Please design the spacer that carries a holding brake under a bearing housing. Three of them, equally spaced on a 184 mm circle, hold the brake's plate 60 mm below the housing's face. Both faces have a seat at each place, 13 mm in diameter and 4.5 deep. In the housing an M8 thread lies behind the seat; in the plate there is a 9 mm hole.

The brake's 180 N m comes through the three as a sideways force of 180 / (3 × 0.092) = 650 N each. The plate also carries an encoder reader with a gap of 0.1 to 0.4 mm to the shaft, so it must sit central to within 0.1 mm. The plate's edge is 14 mm outside the seat's centre. Dry, indoors. We need 60 a year.

The part has to space, centre and resist bending, so I make it a thick tube with a spigot at each end, turned from S235 bar in one chucking and parted off. It is zinc plated.

The body is 18 mm in diameter and 60 long between shoulders, with a 9 mm bore for an M8 screw. Held at both ends, it bends with 650 × 30 = 19.5 N m, which is 36 MPa in the tube. At the shoulder, a ring from 13 to 17 mm, it is about 62 MPa. An M8 screw's 15 kN presses that ring with 160 MPa, so the joint stays shut.

The spigots are 12.94 mm in diameter, so two fits shift the plate by 0.06 mm at most. They are 4 long in seats 4.5 deep, so the shoulders bear and not the spigot ends. Chamfers of 0.5 lead them in.

CAD program (CadQuery, mm):

```python
"""Pillar. The end of its lower spigot is on z = 0; the shoulders, which meet the plate and the housing's face, are at z = 4 and 64."""

import cadquery as cq

CLEAR = {3: 3.4, 4: 4.5, 5: 5.5, 6: 6.6, 8: 9, 10: 11}
SLIP_FIT = 0.06
PILLAR_D = 18
PILLAR_H = 60
PILLAR_SPIGOT = (13, 4)

edge = 0.5
spigot, long = PILLAR_SPIGOT[0] - SLIP_FIT, PILLAR_SPIGOT[1]

body = (
    cq.Workplane("XY", origin=(0, 0, long))
    .circle(PILLAR_D / 2)
    .extrude(PILLAR_H)
    .edges("%CIRCLE")
    .chamfer(edge)
)

pillar = (
    cq.Workplane("XY")
    .circle(spigot / 2)
    .extrude(PILLAR_H + 2 * long)
    .union(body)
    .faces(">Z")
    .workplane()
    .hole(CLEAR[8])
    .faces("<Z or >Z")
    .edges()
    .chamfer(edge)
)

result = pillar
```
